- Takes torque from a cup-shaped wheel and drives the third wheel of a servo's train.
- Datum: the top of the fixed boss on which it rests, z up.
- Runs on a fixed, ground pin of 2.17 mm, at up to about 980 rpm, greased.
- Cup wheel: its end plate, aluminium and 1.5 mm thick, lies from z 0.1 to 1.6. The hole in it will be made to match.
- Driven wheel: 36 teeth, module 0.4, 25 degrees, profile shift -0.32, axis 9.15 mm away, from z 2.8 to 5.7. Reduction 3.6:1.
- A bush's face closes the space at z 6.0; leave 0.2 mm of end play.
- Torque at stall: up to 0.44 N m.
- 20,000 a year, one in each servo.

With a reduction of 3.6 this pinion has 10 teeth. Their pitch radius is only 2 mm, so 0.44 N m puts 220 N on them. That calls for 42CrMo4, hardened after cutting.

Ten and 36 teeth of module 0.4 want 9.2 mm centres, and there are 9.15. Shifts that add up to -0.12 close the difference: the wheel has -0.32, so the pinion gets +0.2. This also keeps ten 25-degree teeth free of undercut.

The tips are 4.96 mm across. The bore is 2.21 mm, which leaves 0.04 mm of play on the pin and nearly 0.5 mm of wall under the roots.

The blank is turned and reamed, and the teeth are hobbed from end to end. On the lowest 1.6 mm they are turned down to 4.3 mm. This stub keys into the end plate and stands 0.1 mm out below as the thrust face. A length of 5.8 mm gives the end play asked for.

CAD program (build123d, mm):

```python
"""Second pinion."""

import math
from collections import namedtuple
from build123d import *

CASE_W = 20.5
Stage = namedtuple("Stage", "module pinion wheel pinion_shift wheel_shift angle thinner outside")
STAGE_3 = Stage(0.4, 10, 36, 0.2, -0.32, 25, 0.04, 14.8)  # at stall 460 MPa in the wheel's root fillets, of the 503 at which 7075-T6 yields
PINION_THINNER = 0.02  # anodising takes back 0.025 of each mesh's backlash; under 1 degree is left at the horn
STEEL_BORE = 2.21
EDGE, PROUD = 0.1, 0.1  # broken edges; a stub stands out of its wheel as the thrust face
PINION_2_L = 5.8
STUB_2_D = 4.3
DRUM_TOP = 1.5


def up(z):
    return Plane.XY.offset(z)


def polar(radius, degrees):
    return (radius * math.cos(math.radians(degrees)), radius * math.sin(math.radians(degrees)))


def gear_outline(module, teeth, shift, angle, thinner, turn=0.0):
    """Involute teeth, one of them on +X before the turn. They run a little past their tips, which the blank sets."""
    pitch, alpha = module * teeth / 2, math.radians(angle)
    base, root, tip = pitch * math.cos(alpha), pitch + module * (shift - 1.25), pitch + module * (shift + 1.03)
    thick = module * (math.pi / 2 + 2 * shift * math.tan(alpha)) - thinner

    def half(r):
        roll = math.acos(min(base / r, 1))
        return math.degrees(thick / (2 * pitch) + math.tan(alpha) - alpha - math.tan(roll) + roll)

    foot = base if base > root + EDGE else root
    flank, step, edges = (foot, (foot + tip) / 2, tip), 360 / teeth, []
    for k in range(teeth):
        mid = turn + k * step
        for side in (-1, 1):
            edges.append(Edge.make_three_point_arc(*(polar(r, mid + side * half(r)) for r in flank)))
            if foot > root:
                edges.append(Edge.make_line(*(polar(r, mid + side * half(r)) for r in (root, foot))))
        edges += [Edge.make_line(polar(tip, mid - half(tip)), polar(tip, mid + half(tip))),
                  Edge.make_line(polar(root, mid + half(root)), polar(root, mid + step - half(root)))]
    return Face(Wire(edges))


def pinion_outline(stage, thinner=PINION_THINNER):
    return gear_outline(stage.module, stage.pinion, stage.pinion_shift, stage.angle, thinner)


def turned(profile):
    """A blank from its half section, given as (diameter, height)."""
    with BuildPart() as blank:
        with BuildSketch(Plane.XZ):
            Polygon(*[(d / 2, z) for d, z in profile], align=None)
        revolve(axis=Axis.Z)
    return blank.part


def bored(outside, bore, lead=EDGE):
    """The half section of a blank with that outside, listed from z = 0 up, and a through bore with a lead-in at each end."""
    length = outside[-1][1]
    return [*outside, (bore + 2 * lead, length), (bore, length - lead), (bore, lead), (bore + 2 * lead, 0)]


def gaps(outline, low, high):
    """What the hob takes away round those teeth."""
    with BuildPart() as cut:
        with BuildSketch(up(low)):
            Circle(CASE_W / 2)
            add(outline, mode=Mode.SUBTRACT)
        extrude(amount=high - low)
    return cut.part


def pinion_tip(stage):
    return stage.module * (stage.pinion + 2 + 2 * stage.pinion_shift)


def stubbed(stub_d, stub_l, tip, length):
    return [(stub_d - 2 * EDGE, 0), (stub_d, EDGE), (stub_d, stub_l), (tip, stub_l), (tip, length - EDGE), (tip - 2 * EDGE, length)]


SECOND_PINION_BLANK = stubbed(STUB_2_D, PROUD + DRUM_TOP, pinion_tip(STAGE_3), PINION_2_L)
stage = STAGE_3
blank = SECOND_PINION_BLANK
bore = STEEL_BORE

with BuildPart() as part:
    add(turned(bored(blank, bore)))
    add(gaps(pinion_outline(stage), 0, blank[-1][1]), mode=Mode.SUBTRACT)

result = part.part
```
